- Needed: 20,000 a year, for the middle stage of a planetary gearbox.
- Function: takes torque from three planets and passes it to the next stage's sun gear. It has no bearing; its planets centre it. It turns at 152 rpm in grease.
- Datum: front face, z = 0, planets behind.
- Sun: ten teeth, module 0.5, 25°, shift 0.5. Its rear end, turned down to 5.45, enters from the front for 4.5; a 6.35 shoulder stops at z = 0.
- Pins: three, 4 × 14, on an 8.15 radius. The planets run from z = 4.7 to 14.7, and the pins must not pass 14.7.
- Peak load: 4.0 N m, or 164 N a pin at z = 9.7.
- Room: bore 25.45 around it; a washer lies at z = -0.1.

The sun's teeth can serve as the coupling, if the plate has a matching toothed socket. Cutting that socket in each piece would be slow; a sintering die forms it with the rim, and 20,000 a year pays for the die. The socket is 0.02 tight, so the sun is pressed in and needs no key.

At 4.6 thick the plate stops 0.1 short of the planets. It holds each pin over about 3.4, and 164 N gives an edge pressure near 160 MPa, which sintered steel can take.

The pin holes are reamed to 3.985 for a press fit. A 0.6 floor sets each pin's height, so a pin exactly 14 long ends at z = 14.6, and a 2.4 vent lets air escape. A stock dowel pin may be 0.5 over length, though, and would then reach 15.1, 0.4 past the limit. The pins must therefore be ordered or sorted to 14.1 long at most.

The 24.8 rim leaves 0.3 all round for the plate to float. Its chamfers end in small flats, since the punches cannot have knife edges.

CAD program (CadQuery, mm):

```python
"""Second carrier."""

from math import atan2, cos, degrees, pi, radians, sin, sqrt, tan
import cadquery as cq

EDGE = 0.3
PRESS = 0.02
PIN_PRESS = 0.015
PLANETS = 3
CARRIER_D = 24.8
CARRIER_T = 4.6
PIN_FLOOR, PIN_VENT, PIN_LEAD_IN = 0.6, 0.6, 0.2  # under a planet pin; its vent, as a share of the pin
SUN_SHOULDER = 0.45
ROOT_FILLET = 0.3  # in modules
BACKLASH = 0.03  # on suns and rings

# Stage 2, whose planet pins it holds
ORBIT, PIN_D = 8.15, 4

# Stage 3, whose sun it holds
MODULE, PRESSURE, SUN, SUN_SHIFT, SUN_D = 0.5, 25, 10, 0.5, 6.35
SUN_SEAT_D = SUN_D - 2 * SUN_SHOULDER


def polar(r, angle):
    return r * cos(radians(angle)), r * sin(radians(angle))


def turned(points):
    """Revolves a half section of (diameter, z) points about Z."""
    return cq.Workplane("XZ").polyline([(d / 2, z) for d, z in points]).close().revolve(360, (0, 0, 0), (0, 1, 0))


def drill_point(d):
    return d / 2 / tan(radians(59))


def pin_hole_depth(d, reach):
    """The full diameter's depth at which a pin that goes in so far seats on the drill's cone."""
    return reach - drill_point(d / 5)


def flank(root, tip, thinning):
    """One flank from root to tip, as a fillet and an involute of (radius, degrees from the tooth's middle)."""
    alpha, pitch = radians(PRESSURE), MODULE * SUN / 2
    base = pitch * cos(alpha)
    half = (MODULE * (pi / 2 + 2 * SUN_SHIFT * tan(alpha)) - thinning) / (2 * pitch) + tan(alpha) - alpha

    def unwound(roll, beyond=0.0):
        turn, y = half - roll / base, roll + beyond
        return cq.Vector(base * cos(turn) - y * sin(turn), base * sin(turn) + y * cos(turn), 0)

    fillet_r = MODULE * ROOT_FILLET
    roll = sqrt((root + fillet_r) ** 2 - base ** 2) - fillet_r
    tip_roll = sqrt(tip ** 2 - base ** 2)
    centre, end = unwound(roll, fillet_r), unwound(roll)
    start = centre.normalized() * root
    fillet = [start, centre + (start + end - centre * 2).normalized() * fillet_r, end]
    involute = [unwound(roll + (tip_roll - roll) * (k / 5) ** 0.75) for k in range(6)]
    return [[(p.Length, degrees(atan2(p.y, p.x))) for p in run] for run in (fillet, involute)]


def toothed(teeth, fillet, involute):
    """The outline of a row of teeth, the first of them on +X."""
    (root, foot), (tip, land), step = fillet[0], involute[-1], 360 / teeth
    outline = cq.Workplane("XY").moveTo(*polar(root, -foot))
    for middle in (k * step for k in range(teeth)):
        outline = (
            outline
            .threePointArc(*[polar(r, middle - a) for r, a in fillet[1:]])
            .spline([polar(r, middle - a) for r, a in involute[1:]], includeCurrent=True)
            .threePointArc(polar(tip, middle), polar(tip, middle + land))
            .spline([polar(r, middle + a) for r, a in involute[-2::-1]], includeCurrent=True)
            .threePointArc(*[polar(r, middle + a) for r, a in fillet[-2::-1]])
            .threePointArc(polar(root, middle + step / 2), polar(root, middle + step - foot))
        )
    return outline.close()


# The socket's lead-in and the rim's chamfers end in a flat, for the punches.
mouth = SUN_SEAT_D + 0.1
section = [(0, EDGE), (mouth - 2 * EDGE, EDGE), (mouth, 0), (CARRIER_D - 0.9, 0), (CARRIER_D - 0.4, 0.2), (CARRIER_D, 0.2), (CARRIER_D, CARRIER_T - 0.2),
           (CARRIER_D - 0.4, CARRIER_T - 0.2), (CARRIER_D - 0.9, CARRIER_T), (0, CARRIER_T)]

root_d = MODULE * (SUN - 2.5 + 2 * SUN_SHIFT)
socket = toothed(SUN, *flank(root_d / 2, (SUN_SEAT_D - PRESS) / 2, BACKLASH + PRESS)).extrude(CARRIER_T)
vents = cq.Workplane("XY").polarArray(ORBIT, 0, 360, PLANETS).circle(PIN_VENT * PIN_D / 2).extrude(CARRIER_T)

# A drilled hole from the top down, with its lead-in and the drill's point
bore = PIN_D - PIN_PRESS
seat = CARRIER_T - pin_hole_depth(PIN_D, CARRIER_T - PIN_FLOOR)
pin_hole = turned([(0, CARRIER_T), (bore + 2 * PIN_LEAD_IN, CARRIER_T), (bore, CARRIER_T - PIN_LEAD_IN), (bore, seat), (0, seat - drill_point(bore))])

plate = turned(section).cut(socket).cut(vents)
for k in range(PLANETS):
    x, y = polar(ORBIT, k * 360 / PLANETS)
    plate = plate.cut(pin_hole.translate((x, y, 0)))

result = plate
```
